The steered drive wheel of a 700 kg carrier hangs from a turning steel disc. One upright member joins the disc to the wheel's gearbox. Dimensions are from the wheel's axis and mid-plane.

- Disc: 224 mm across, centred over the wheel, underside 175 mm above the axis.
- Gearbox: seat 48 mm from the mid-plane, spigot 103.95 mm, six M8 threads on a 128 mm circle, two of them level with the axis. The motor's flange begins 20 mm beyond the seat.
- Four cables, 9 mm and three of 5 mm, cross the member 20 mm below the disc, within 20 mm of its centreline.
- Loads: 4.4 kN upward at the mid-plane, with 1 kN sideways at the floor, 125 mm below the axis.
- Keep 35 mm off the floor.
- 25 are needed yearly.

One flat plate fits between gearbox and motor. I use 15.9 mm S235, plasma cut: it leaves 5 mm to the motor's flange and welds well to the disc.

It tapers from 170 mm wide at the disc to a round end of 78 mm radius about the axis. That leaves 9.5 mm of steel outside the bolt holes and 47 mm to the floor.

The cables pass through a notch in the top edge, 64 mm wide and 44 mm deep, with 12 mm corner radii. The plate is weakest at the top of the notch, along the weld to the disc, with 106 mm of width left. The wheel load gives 4,400 × 55 mm = 242 Nm there, and the side force 1,000 × 300 mm = 300 Nm: together about 122 MPa.

Welding would tilt a finished bore. So the 104 mm bore for the spigot is machined afterwards, with its axis parallel to the disc; the six 9 mm holes are drilled in a jig.

The gearbox squares itself on the face round the bore. Against bare plate, the spigot's 0.05 mm of play would take up only 0.55 mm of tilt over the 175 mm from disc to axis. So after welding, that face is milled 1 mm deep in the same setting as the bore, from the round end to 80 mm above the axis. The plate is welded with this face 47 mm from the mid-plane, so that the seat comes to 48 mm.

CAD program (FreeCAD, mm):

```python
"""Swivel leg. The origin is on the wheel's axis, in the face toward the motor, 62.9 mm from the wheel's mid-plane; y points up to the disc, z toward the wheel."""

import math
import FreeCAD as App
import Part
from FreeCAD import Vector

T_HEAVY = 15.88
CLEAR = {3: 3.4, 4: 4.5, 5: 5.5, 6: 6.6, 8: 9, 10: 11}
LEAD_IN = 0.5
WHEEL_D = 250
AXLE_Z = WHEEL_D / 2
LEG_R = 78
LEG_TOP_W = 170
LEG_BORE = 104
LEG_PCD = 128
LEG_NOTCH = (64, 44)
LEG_SEAT_TOP = 80
PAD = 1  # depth of a seat that is milled after welding
SWIVEL_Z = 300


def polar(r, angle):
    return r * math.cos(math.radians(angle)), r * math.sin(math.radians(angle))


def ring_of(pcd, count, start=0):
    return [polar(pcd / 2, start + 360 * k / count) for k in range(count)]


def sink(shape, centre, z, d, depth):
    """A seat with a lead-in, sunk from the face at z."""
    x, y = centre
    bore = Part.makeCylinder(d / 2, depth, Vector(x, y, z - depth))
    lead_in = Part.makeCone(d / 2, d / 2 + LEAD_IN, LEAD_IN, Vector(x, y, z - LEAD_IN))
    return shape.cut(bore).cut(lead_in)


LEG_BOLTS = ring_of(LEG_PCD, 6)

top = SWIVEL_Z - AXLE_Z
right = Vector(LEG_R, 0, 0)
left = Vector(-LEG_R, 0, 0)
top_right = Vector(LEG_TOP_W / 2, top, 0)
top_left = Vector(-LEG_TOP_W / 2, top, 0)
profile = Part.Wire([
    Part.LineSegment(right, top_right).toShape(),
    Part.LineSegment(top_right, top_left).toShape(),
    Part.LineSegment(top_left, left).toShape(),
    Part.Arc(left, Vector(0, -LEG_R, 0), right).toShape(),
])
leg = Part.Face(profile).extrude(Vector(0, 0, T_HEAVY))

# cable way
notch = Part.makeBox(LEG_NOTCH[0], 2 * LEG_NOTCH[1], T_HEAVY + 2,
                     Vector(-LEG_NOTCH[0] / 2, top - LEG_NOTCH[1], -1))
notch = notch.makeFillet(12, [e for e in notch.Edges if e.BoundBox.ZLength > T_HEAVY])
leg = leg.cut(notch)

# flat seat of the gearbox, milled in one setting with the bore
leg = leg.cut(Part.makeBox(LEG_TOP_W, LEG_TOP_W, PAD + 1,
                           Vector(-LEG_TOP_W / 2, LEG_SEAT_TOP - LEG_TOP_W, T_HEAVY - PAD)))
leg = sink(leg, (0, 0), T_HEAVY - PAD, LEG_BORE, T_HEAVY)
for x, y in LEG_BOLTS:
    leg = leg.cut(Part.makeCylinder(CLEAR[8] / 2, T_HEAVY + 2, Vector(x, y, -1)))

result = leg.removeSplitter()
Part.show(result)
```
